Between a gantry's hood and its right column the two box beams show, and the front half of that gap is to be closed. Heights count from the beams' underside, lengths from the hood's end at that height. The hood's end leans away to 59 mm at 483 mm up and has a notch there, 177 mm ahead of the gantry's mid-plane and 485 mm high, that this part may enter. The column's cover starts at 210 mm, its edge sloping to 264 mm at 483 mm up, and its inner face is 178 mm ahead of the mid-plane. Behind it the column's tube starts at 270 mm, reaches 80 mm to either side of the mid-plane and runs up past the beams' underside. The beam's front face is at 160 mm; its underside has M5 threads at 50 and 170 mm, 120 mm ahead of the mid-plane. Another part closes the rear half. 120 a year, indoors.

Both edges of the gap slope, but the part need not. A square-ended channel, 270 mm long and 485 mm high, runs behind them. On the right it reaches 60 mm behind the column's cover at the bottom and 6 mm at the top. On the left it starts at the hood's end and lies 59 mm inside it at the top. No angled cut has to match a neighbour.

Its face stands 175 mm ahead of the mid-plane, which leaves 2 mm in the hood's notch, 3 mm behind the column's cover and 13 mm to the beam. Two 174 mm flanges close the gap below and above, and stop 1 mm short of the mid-plane. At full length the lower one's right end would touch the column's tube, with no gap left for paint or for the frame's weld tolerance. That end is therefore cut back by 5 mm, from the flange's rear edge to 90 mm ahead of the mid-plane, which is 10 mm past the tube's side; the column's cover hides the cut.

Only the lower flange has holes, two of 5.5 mm for screws up into the beam. The part carries nothing, so 2 mm DC01 with two bends is stiff enough. It is laser-cut, bent and powder-coated.

CAD program (CadQuery, mm):

```python
"""Front infill. The part's x counts from the middle of its length, 135 mm right of the hood's end, y from the mid-plane (front is negative),
and z from its own underside, 2 mm below the beams'. The constants count x from the machine's middle and z from the floor."""

import cadquery as cq

CLEAR = {4: 4.5, 5: 5.5, 6: 6.6, 8: 9, 10: 11, 12: 13.5, 16: 17.5}
SHEET = 2
SOFFIT_Z = 1420
HOOD_END = 960  # at the soffit
INFILL_TOP, INFILL_HALF, INFILL_END = 1905, 175, 1230
BEAM_Y = 120
INFILL_SCREWS_X = (1010, 1130)
TUBE_NOTCH = (5, 90)  # clears the column's tube: from the lower flange's right end, and from the mid-plane

INFILL_X = (HOOD_END + INFILL_END) / 2

length = INFILL_END - HOOD_END
height = INFILL_TOP - SOFFIT_Z
inner = SHEET  # bend radii
outer = inner + SHEET
front, rear = -INFILL_HALF, -1

# Bent sheet: the upright panel with a flange at the bottom and the top
infill = (
    cq.Workplane("YZ")
    .moveTo(rear, 0)
    .lineTo(front + outer, 0)
    .tangentArcPoint((-outer, outer))
    .lineTo(front, height - outer)
    .tangentArcPoint((outer, outer))
    .lineTo(rear, height)
    .lineTo(rear, height - SHEET)
    .lineTo(front + outer, height - SHEET)
    .tangentArcPoint((-inner, -inner))
    .lineTo(front + SHEET, outer)
    .tangentArcPoint((inner, -inner))
    .lineTo(rear, SHEET)
    .close()
    .extrude(length / 2, both=True)
)

# Screw holes in the lower flange
screws = (
    cq.Workplane("XY")
    .pushPoints([(x - INFILL_X, -BEAM_Y) for x in INFILL_SCREWS_X])
    .circle(CLEAR[5] / 2)
    .extrude(SHEET)
)

notch = cq.Workplane("XY", origin=(INFILL_END - INFILL_X, 0, 0)).box(2 * TUBE_NOTCH[0], 2 * TUBE_NOTCH[1], 4 * SHEET)

result = infill.cut(screws).cut(notch)
```
